A robot's connector box has a hand opening in each side, through which a fitter reaches the backup batteries and the earth screws. Each opening needs a lid that keeps out dust and splashes (IP54).

Measured from the middle of the opening:
- The opening is 64 mm wide and 84 mm high, with 12 mm corner radii.
- The flat wall round it is 118 mm wide and 128 mm high.
- Four M6 threads lie at (±29, ±52) mm.
- A foam gasket lies between lid and wall, squeezed from 5 to 3.5 mm. Steel rings on the screws set this gap. The foam pushes back with about 0.05 N/mm².
- The lid must not bow by more than 0.2 mm between its screws.
- It is handled at each battery change, near coolant mist.

Two per robot, 800 a year.

A flat plate is enough, since the steel rings set the gap and the foam makes up for the cast wall. I laser-cut it from 3 mm DC01 sheet, tumble it because hands meet its edges, and paint it against the coolant.

The plate is 88 x 124 mm. That laps the opening by 12 mm at the sides and by 20 mm above and below, where the screws need room. Its corners are rounded by 4 mm.

The longest span between screws is 104 mm. Along it a 12 mm strip of foam pushes with 0.05 x 12 = 0.6 N/mm. Half the plate's width, 44 x 3 mm, bows by about 0.04 mm under that, well inside the 0.2 mm allowed.

The four holes are 6.6 mm, plain clearance for M6, so the lid goes on without fitting.

The part in build123d (millimetres):

```python
"""Side cover."""

from collections import namedtuple
from functools import cache
from math import cos, radians, sin
from build123d import *

J2_X, J2_Z = 300, 530  # shoulder axis, from J1 and the floor
ARM_L = 890  # J2 to J3
OFFSET = 235  # J3 to the forearm line
FORE_L = 1020  # along the forearm to the wrist centre
LEAN, RISE, BEND = 35.5, 35.5, 117  # lower arm back from upright, forearm above level, hand down from straight
SHEET = 3  # covers and brackets
GASKET_GAP = 3.5
Thread = namedtuple("Thread", "pitch drill clear head key sink")  # ISO 261, ISO 273, ISO 4762
THREADS = {4: Thread(0.7, 3.3, 4.5, 7, 3, 8), 5: Thread(0.8, 4.2, 5.5, 8.5, 4, 10), 6: Thread(1, 5, 6.6, 10, 5, 11),
           8: Thread(1.25, 6.8, 9, 13, 6, 15), 10: Thread(1.5, 8.5, 11, 16, 8, 18), 12: Thread(1.75, 10.2, 13.5, 18, 10, 20),
           16: Thread(2, 14, 17.5, 24, 14, 26), 20: Thread(2.5, 17.5, 22, 30, 17, 40)}
FOOT_T = 30
ANCHOR_A = 145
ANCHOR_B = 188
ANCHOR_Z = FOOT_T + 1
FLOOR_COVER_Z = 13
GLIDE_T = 2  # acetal on the floor cover, for the harness to slide on
BOX_REAR = -360
BOX_FRONT = -230
BOX_Y = 148
BOX_LOW = 22
BOX_TOP = 170
BOX_WALL = 16
BOX_X, BOX_Z = (BOX_REAR + BOX_FRONT) / 2, (BOX_LOW + BOX_TOP) / 2 - 4  # middle of the windows
SIDE_COVER = (88, 124)
Socket = namedtuple("Socket", "x pitch window")  # along the panel: its middle, between its screws, its cut-out
POWER_SOCKET, SIGNAL_SOCKET = Socket(-54, 130, 112), Socket(77.5, 83, 65)  # heavy-duty housings of sizes 24B and 10B, end to end
SOCKET_ACROSS = 32
SOCKET_FLANGE = 5
SOCKET_ROW, UPPER_ROW = 18, -27  # down from the panel's middle
TUNNEL_Z = 92
SEAL_DROP = 12.5
POST_X = -309
POST_Y = 98
POST = (70, 60, 110)
DOG_X = -330
PAD_FLOOR = 4
PAD_ANGLE, PAD_LEVER, PAD_SEAT = 40, 85, 50  # it stands square to the dog at this swing: along the dog from its pin, and across it to the post
BLOCK_X = 239
BLOCK_OUT = 42
POST_POCKET = 10
BLOCK_POCKET = 30
BLOCK, POST_FLOOR = (40, 50, BLOCK_OUT + BLOCK_POCKET), BOX_TOP - POST_POCKET
TABLE_LOW = 252
TABLE_TOP = 292
TABLE_PAD = (142, 192)
J1_FACE = 258  # output face of the J1 reducer
J1_MODULE, J1_TEETH = 2.5, (26, 90)  # pinion, centre gear
J1_CENTRES = J1_MODULE * sum(J1_TEETH) / 2
J1_MOTOR_Z, J1_MOTOR_ANGLE, J1_MOTOR_SPIN = 400, 135, 142
LINER_BELL = 10
J2_FACE = -80
J2_MOTOR_Y = 80
HUB_FACE = -128
ELBOW_RECESS_FLOOR = -120
ARM_PADS = ((205, -146), (598, -141))  # clamp pads: along the arm, face
J3_FACE = -84
J3_MOTOR_Y = 40
MOTOR_X, J6_MOTOR_X, MOTOR_ROW = 126, 91, 32  # wrist motor faces, and the slant of their row
WRIST_MODULE = 2
J4_TEETH = (31, 74)
WRIST_CENTRES = WRIST_MODULE * sum(J4_TEETH) / 2
SIDE_PAD_Y, EYE_X = 152, 204
FLANGE_X = 264
FLANGE_T = 14
J4_FACE = 718
NECK_FLANGE_L = 50
J5_FACE = -32
NECK_FAR = 48
CHEEK_OUT = 77
J6_FACE = 170
TRANSFER_TEETH = (30, 19, 22)  # cross shaft, idler, lay shaft
IDLER_X = WRIST_MODULE * sum(TRANSFER_TEETH[:2]) / 2
LAY_X = IDLER_X + WRIST_MODULE * sum(TRANSFER_TEETH[1:]) / 2
CARTRIDGE_SEAT = 65
Reducer = namedtuple("Reducer", "carrier length ring start end flange front back bolts ratio kg rated peak")
REDUCERS = {1: Reducer(152, 105, 167, 10, 98, 192, 26, 53, 178, 34.86, 70, 2650, 6400),
            2: Reducer(126.5, 137, 142, 12, 122, 162.5, 52, 82, 152.5, 192.75, 57, 4900, 11500),
            3: Reducer(102, 102, 119.5, 20, 90, 140, 32, 54, 130, 145, 28, 2150, 4500),
            4: Reducer(66, 72, 74, 7, 66, 90, 30, 52, 81, 41, 8.5, 720, 1800),
            5: Reducer(67, 58, 79, 5, 52, 93, 24, 40, 87, 50, 8, 720, 1800),
            6: Reducer(55, 52, 67, -9, 46, 82, 6, 26, 74.5, 81, 5.5, 360, 900)}
Motor = namedtuple("Motor", "side stator brake encoder cap socket pilot circle screw shaft reach key thread kg kw torque amps holds")
MOTORS = {"J1": Motor(180, 135, 75, 45, 90, 113, 114.3, 200, 12, 35, 79, 10, 8, 29, 4, 25.5, 14, 30),
          "J2": Motor(180, 137, 32, 44, 130, 90, 114.3, 200, 12, 35, 79, 10, 8, 31, 5.5, 35, 22, 45),
          "J3": Motor(180, 82, 30, 40, 80, 60, 114.3, 200, 12, 35, 79, 10, 8, 20, 3, 19.1, 13, 25),
          "Wrist": Motor(100, 105, 35, 32, 76, 83, 95, 115, 8, 19, 40, 6, 6, 8, 1.4, 8.9, 6, 12)}
END_GAP, LARGE_WASHER_T, SMALL_WASHER_T = 1, 8, 6  # a pinion's end washer stands clear of the shaft's end, and bridges the bore under the screw's full preload


def facing(way, x=0, y=0, z=0, spin=0):
    """A place whose own z points the named way."""
    turn = {"+X": (0, 90, 0), "-X": (0, -90, 0), "+Y": (-90, 0, 0), "-Y": (90, 0, 0), "+Z": (0, 0, 0), "-Z": (180, 0, 0)}[way]
    return Pos(x, y, z) * Rot(*turn) * Rot(0, 0, spin)


def polar(r, angle):
    return r * cos(radians(angle)), r * sin(radians(angle))


def evenly(count, start=0, spread=(0,)):
    """Angles of count even groups, each with members at the angles of spread."""
    return [start + k * 360 / count + s for k in range(count) for s in spread]


def around(frame, r, angles, z=0, way="+Z"):
    return [frame * facing(way, *polar(r, a), z) for a in angles]


def corners(frame, x, y):
    return [frame * Pos(i * x, j * y) for i in (-1, 1) for j in (-1, 1)]


FLOOR = Location()
SHOULDER = Pos(J2_X, 0, J2_Z)
ARM = SHOULDER * Rot(0, -LEAN, 0)  # z along the lower arm
ELBOW = ARM * Pos(0, 0, ARM_L) * Rot(0, LEAN - RISE, 0)  # x along the forearm
FORE = ELBOW * Pos(0, 0, OFFSET)
ROW = FORE * Rot(-MOTOR_ROW, 0, 0)  # y along the row of wrist motors
WRIST = FORE * Pos(FORE_L, 0, 0)
HAND = WRIST * Rot(0, BEND, 0)  # x toward the tool
LINE = FORE * facing("+X")  # z along the forearm line
CROSS, IDLER, LAY = (HAND * facing("+Y", x) for x in (0, IDLER_X, LAY_X))
UNIT = {1: facing("-Z", z=J1_FACE), 2: SHOULDER * facing("+Y", y=J2_FACE), 3: ELBOW * facing("+Y", y=J3_FACE),
        4: FORE * facing("-X", J4_FACE), 5: HAND * facing("-Y", y=J5_FACE), 6: HAND * facing("-X", J6_FACE)}
MOTOR = {1: facing("-Z", *polar(J1_CENTRES, J1_MOTOR_ANGLE), J1_MOTOR_Z, spin=J1_MOTOR_SPIN),
         2: SHOULDER * facing("-Y", y=J2_MOTOR_Y, spin=-90), 3: ELBOW * facing("-Y", y=J3_MOTOR_Y, spin=180),
         4: ROW * facing("+X", MOTOR_X, WRIST_CENTRES, spin=180), 5: ROW * facing("+X", MOTOR_X, -WRIST_CENTRES, spin=180),
         6: ROW * facing("+X", J6_MOTOR_X, spin=180)}
MOTOR_KIND = {1: "J1", 2: "J2", 3: "J3", 4: "Wrist", 5: "Wrist", 6: "Wrist"}
PANEL_AT = facing("-X", BOX_REAR - GASKET_GAP, 0, BOX_Z, spin=90)  # x along the robot's y, y down
SIDE_COVERS = [facing("-Y", BOX_X, -BOX_Y - GASKET_GAP, BOX_Z), facing("+Y", BOX_X, BOX_Y + GASKET_GAP, BOX_Z)]
SOCKETS = {s: PANEL_AT * Pos(s.x, SOCKET_ROW, SHEET) for s in (POWER_SOCKET, SIGNAL_SOCKET)}
BATTERY_AT = PANEL_AT * facing("-Z", 101, UPPER_ROW + 1)
EARTH_BOSS, LUG_T, TOOTHED_T = 4, 1, 0.7  # a boss in the box and a spot on the panel, both masked from the paint, each with a toothed washer under its lug
EARTHS = [facing("-X", BOX_FRONT - BOX_WALL - EARTH_BOSS, -106, BOX_Z - 28), PANEL_AT * facing("-Z", -88, UPPER_ROW)]
POSTS = [facing("-Z", POST_X, -POST_Y, POST_FLOOR + POST[2]), facing("+Z", POST_X, POST_Y, POST_FLOOR)]  # alike, the first turned over
PAD_ON_POST = Pos(DOG_X - POST_X, -POST_Y, POST[2] / 2) * Rot(0, 0, PAD_ANGLE) * facing("-Y", PAD_LEVER, PAD_SEAT)
POST_PADS = [post * PAD_ON_POST for post in POSTS]
BLOCK_AT = facing("-Z", BLOCK_X, 0, TABLE_LOW + BLOCK_POCKET)
Bolts = namedtuple("Bolts", "size length grip places finish", defaults=("blackened steel",))  # places: under the head, z toward the driver
IVORY = "#ebe8d8 paint"


def ring_bolts(n, size, length, angles, finish=IVORY):
    r = REDUCERS[n]
    return Bolts(size, length, r.back - r.front, around(UNIT[n], r.bolts, angles, r.front, "-Z"), finish)


def motor_bolts(axes, length, grip):
    m = MOTORS[MOTOR_KIND[axes[0]]]
    return Bolts(m.screw, length, grip, [p for n in axes for p in around(MOTOR[n], m.circle / 2, evenly(4, 45), -grip, "-Z")])


NECK_WASHER = (8.4, 15, 1.6)  # ISO 7092
COVER_ANGLES = [side * a for side in (-1, 1) for a in (21, 33, *(82 + 11.25 * k for k in range(8)))]
OBLONG_POINTS = [(x, side * z) for x, z in (polar(47, 155), polar(47, 100), (52, 45), (104, 38)) for side in (-1, 1)]
BOLTS = {
    # The floor screws go on into the floor plate of the cell, and are drawn down to the floor
    "Floor screw": Bolts(20, ANCHOR_Z, ANCHOR_Z, corners(Pos(0, 0, ANCHOR_Z), ANCHOR_A, ANCHOR_B) + corners(Pos(0, 0, ANCHOR_Z), ANCHOR_B, ANCHOR_A)),
    "Floor cover screw": Bolts(6, 16, SHEET + GLIDE_T, around(FLOOR, 161, evenly(6, 30), FLOOR_COVER_Z - GLIDE_T - SHEET, "-Z")),
    "Side cover screw": Bolts(6, 16, SHEET + GASKET_GAP, [p for c in SIDE_COVERS for p in corners(c * Pos(0, 0, SHEET), 29, 52)]),
    "Panel screw": Bolts(6, 16, SHEET + GASKET_GAP, [PANEL_AT * Pos(x, y, SHEET) for x in (-127, 23.5, 127) for y in (-53, 53)]),  # the middle ones lie between the sockets' levers
    "Socket screw": Bolts(4, 12, SOCKET_FLANGE + SHEET, [p for s, at in SOCKETS.items() for p in corners(at * Pos(0, 0, SOCKET_FLANGE), s.pitch / 2, SOCKET_ACROSS / 2)]),
    "Earth screw": Bolts(6, 12, LUG_T + TOOTHED_T, [at * Pos(0, 0, LUG_T + TOOTHED_T) for at in EARTHS], "zinc steel"),
    "Battery screw": Bolts(4, 8, SHEET, [BATTERY_AT * facing("-Z", x, 0, -SHEET) for x in (-15, 15)]),
    "Box screw": Bolts(6, 10, 0, [Pos(x, side * y, BOX_TOP - 1) for x, y in ((-329, 136), (-254, 101)) for side in (-1, 1)]),  # they close the threads for accessories
    "Post screw": Bolts(16, 130, POST[2], [Pos((pad * Pos(x, 0, -14.5)).position) * Pos(0, 0, POST[2] / 2) for pad in POST_PADS for x in (-15, 15)]),
    "Stop pad screw": Bolts(6, 16, PAD_FLOOR, [pad * Pos(0, 0, PAD_FLOOR) for pad in POST_PADS]),
    "Block screw": Bolts(12, 80, BLOCK[2] - 12, [BLOCK_AT * Pos(0, y, BLOCK[2] - 12) for y in (-11, 11)]),
    "Sleeve screw": Bolts(6, 16, 6, around(UNIT[1], 50, evenly(4, 45), REDUCERS[1].length + 6)),
    "Liner screw": Bolts(4, 10, LINER_BELL - 5, around(UNIT[1], 51, evenly(4), REDUCERS[1].length + 6 + LINER_BELL - 5)),
    "J1 ring screw": ring_bolts(1, 12, 50, evenly(16)),
    "J1 carrier screw": Bolts(16, 130, REDUCERS[1].length, around(UNIT[1], 136, evenly(3, 60 - J1_MOTOR_ANGLE, (-22, 0, 22)), REDUCERS[1].length)),
    "J2 ring screw": ring_bolts(2, 12, 50, evenly(24, 7.5)),
    "J2 carrier screw": Bolts(12, 70, J2_FACE - HUB_FACE, around(UNIT[2], 104, evenly(3, 0, range(-42, 43, 12)), HUB_FACE - J2_FACE, "-Z")
                              + around(UNIT[2], 84, evenly(3, 0, range(-21, 22, 14)), HUB_FACE - J2_FACE, "-Z")),
    "J3 ring screw": ring_bolts(3, 12, 40, evenly(12, 8)),
    "J3 carrier screw": Bolts(16, 60, J3_FACE - ELBOW_RECESS_FLOOR, around(UNIT[3], 78, evenly(3, 33, (-11, 11)), ELBOW_RECESS_FLOOR - J3_FACE, "-Z")),
    "J3 small carrier screw": Bolts(10, 55, J3_FACE - ELBOW_RECESS_FLOOR, around(UNIT[3], 90, evenly(3, 33, (-29, 29)), ELBOW_RECESS_FLOOR - J3_FACE, "-Z")),
    "Motor screw": motor_bolts((1, 2, 3), 35, 18),
    "Wrist motor screw": motor_bolts((4, 5, 6), 25, 11),
    "J1 pinion screw": Bolts(8, 25, END_GAP + LARGE_WASHER_T, [MOTOR[1] * Pos(0, 0, MOTORS["J1"].reach + END_GAP + LARGE_WASHER_T)]),
    "Input screw": Bolts(8, 45, 30, [MOTOR[n] * Pos(0, 0, MOTORS["J2"].reach + 30) for n in (2, 3)]),
    "Wrist pinion screw": Bolts(6, 20, END_GAP + SMALL_WASHER_T, [MOTOR[n] * Pos(0, 0, MOTORS["Wrist"].reach + END_GAP + SMALL_WASHER_T) for n in (4, 5)]),
    "Forearm screw": Bolts(12, 35, FLANGE_T, around(LINE, 111, evenly(10), FLANGE_X + FLANGE_T)),
    "J4 ring screw": ring_bolts(4, 6, 35, evenly(20)),
    "J4 carrier screw": Bolts(8, 55, NECK_FLANGE_L - 8 + NECK_WASHER[2], around(UNIT[4], 59, evenly(6, 30, (-9, 9)), 8 - NECK_FLANGE_L - NECK_WASHER[2], "-Z"), "zinc steel"),
    "J5 carrier screw": Bolts(10, 65, 47, around(WRIST * facing("-Y", y=J5_FACE), 56.5, evenly(2, 90, (-36, -12, 12, 36)), 47)),
    "Round cover screw": Bolts(5, 50, 37, around(UNIT[5], REDUCERS[5].bolts, COVER_ANGLES, REDUCERS[5].front + 37)),
    "Trunnion screw": Bolts(5, 16, 6, around(WRIST * facing("+Y"), 33, evenly(6, 30), NECK_FAR + 6)),
    "Cartridge screw": Bolts(4, 16, 6, around(LAY, 27.5, evenly(4, 45), CARTRIDGE_SEAT + 6)),
    "Oblong cover screw": Bolts(5, 25, 15, [CROSS * Pos(x, y, CHEEK_OUT + 15) for x, y in OBLONG_POINTS]),
    "J6 ring screw": ring_bolts(6, 5, 30, evenly(4, 45, (-12, -4, 4, 12))),
    "Tool flange screw": Bolts(8, 20, 8, around(UNIT[6], 22, evenly(6), -3, "-Z") + around(UNIT[6], 44, evenly(3, 60, (-12, 12)), -8, "-Z")),
}
TRUNK_D, HOSE_D, BRANCH_D, CLIP_T = 29, 44, 13, 3  # the harness below and above the swivel, and to one motor
HOSE_GUIDE_AT = Pos(0, -TABLE_PAD[1] - 6, TABLE_TOP) * Rot(0, 0, -90)
CLAMP_PLATE_AT = FORE * facing("-Y", y=-SIDE_PAD_Y)
PORT_BRACKET_AT = FORE * facing("+Y", 238, SIDE_PAD_Y)
TRUNK_CLIP_REACH, TRUNK_CLIP_SIDE = 132, TRUNK_D / 2 + 14
TRUNK_BRACKET_AT = facing("+X", BOX_REAR - GASKET_GAP, 0, TUNNEL_Z - SEAL_DROP + TRUNK_D / 2 + CLIP_T + 2 * SHEET)
CLIPS = {"base": (TRUNK_BRACKET_AT * facing("+X", 2 * SHEET, TRUNK_CLIP_SIDE, TRUNK_CLIP_REACH, 90), TRUNK_D),
         "swivel": (Pos(-70, -61, 330) * Rot(0, 0, 138) * facing("+X"), HOSE_D),
         "table": (facing("+Z", -14, -140, 316, 62), HOSE_D),
         "arm low": (ARM * facing("-Y", 38, ARM_PADS[0][1], ARM_PADS[0][0] - 14), HOSE_D),
         "arm high": (ARM * facing("-Y", 34, ARM_PADS[1][1], ARM_PADS[1][0] + 15), HOSE_D),
         "elbow": (CLAMP_PLATE_AT * facing("+Z", 120, -13, SHEET, -32), HOSE_D),
         "eye": (FORE * facing("-X", EYE_X, -60, 122, 180), HOSE_D),
         "shoulder": (facing("+Z", 52, 102, 362), BRANCH_D),
         "ports": (PORT_BRACKET_AT * Pos(-52, 52, SHEET), BRANCH_D),
         "pedestal": (facing("+Z", -232, 72, 350, -J1_MOTOR_SPIN), BRANCH_D)}  # beside the J1 motor
BOLTS |= {
    "Clip screw": Bolts(6, 12, CLIP_T, [at * Pos(0, 0, CLIP_T) for at, _ in CLIPS.values()], "zinc steel"),
    "Pad screw": Bolts(6, 10, 0, [ARM * facing("-Y", 41, face, along + step) for (along, face), step in zip(ARM_PADS, (14, -15))]),
    "Trunk bracket screw": Bolts(6, 12, 2 * SHEET, [TRUNK_BRACKET_AT * facing("-Z", -12, y, -SHEET) for y in (24, 58)]),
    "Hose guide screw": Bolts(6, 12, SHEET, [HOSE_GUIDE_AT * Pos(-19, y, SHEET) for y in (-38, 38)]),
    "Bracket screw": Bolts(8, 16, SHEET, [FORE * facing(way, 212, side * (SIDE_PAD_Y + SHEET), z) for way, side in (("-Y", -1), ("+Y", 1)) for z in (-21, 21)]),
}


def oblong(length, width, radius, place=FLOOR):
    with BuildSketch(Plane(place)) as sketch:
        RectangleRounded(length, width, radius)
    return sketch.sketch


def bolt_holes(name, frame, which=slice(None)):
    b = BOLTS[name]
    return [(*tuple((frame.inverse() * p).position)[:2], THREADS[b.size].clear) for p in b.places[which]]


def plate(sketch, holes, thickness=SHEET):
    with BuildPart() as sheet:
        extrude(sketch, thickness, dir=(0, 0, 1))
        for x, y, d in holes:
            with Locations((x, y, thickness)):
                Hole(d / 2)
    return sheet.part


@cache
def make_side_cover():
    return plate(oblong(*SIDE_COVER, 4), bolt_holes("Side cover screw", SIDE_COVERS[0], slice(4)))


result = make_side_cover()
```
